Three cutting heads of a mower stand on a 5 mm aluminium plate, which alone is too limp to keep the blades level. The two outer heads have round bases 100 mm in diameter on the plate's top, centred 275 mm left and right of the middle, and the piece stiffens the plate along the line between them, leaving at least 5 mm free at each base. Upright 5 mm plates are welded to its rear face, which lies 10 mm behind that line, at 13.5 and 145 mm to either side of the middle, and another stiffener, which runs forward to the third head, butts against its front face in the middle; the worst load is the deck's own 95 N, pushed up at one outer head, and 300 are needed a year.

Stiffness for little weight calls for height, so I stand a box section on the plate: 20 x 40 mm with 2 mm walls, in 6063-T6, a stock extrusion that welds to the plate. It is sawn to length and needs no other work.

The section has 44,500 mm⁴ in the upright direction. A strip of the plate 100 mm wide has 100 x 5³ / 12 = 1,040 mm⁴, so the spar alone is about forty times as stiff along this line, and welded together the two are stiffer still. With 95 N at an outer head, 130 mm beyond the nearest upright, the bending stress is 12,350 / 2,220 = 5.6 MPa. Stiffness sets the size here, not strength.

A width of 20 mm, centred on the line of the heads, puts the rear face where the upright plates meet it. The length is 436 mm, which leaves 7 mm to each base. A closed box also resists twisting when only one head is pushed up.

The part in build123d (millimetres):

```python
"""Cross spar. It runs from one outer head to the other; the upright plates and the forward stiffener butt against it.

It is drawn on end: its length runs along z from one end at z = 0, its height along y and its width along x, both centred.
"""

from build123d import *

HEAD_PITCH = 275
SPAR_W, SPAR_H, SPAR_WALL, SPAR_GAP = 20, 40, 2, 7  # box section on the plate; it ends so far from the outer heads' bases
BASE_D = 100
CROSS_SPAR_L = 2 * (HEAD_PITCH - BASE_D / 2 - SPAR_GAP)
width = SPAR_W
height = SPAR_H
wall = SPAR_WALL
length = CROSS_SPAR_L

with BuildPart() as tube:
    with BuildSketch():
        Rectangle(width, height)
        Rectangle(width - 2 * wall, height - 2 * wall, mode=Mode.SUBTRACT)
    extrude(amount=length)

result = tube.part
```
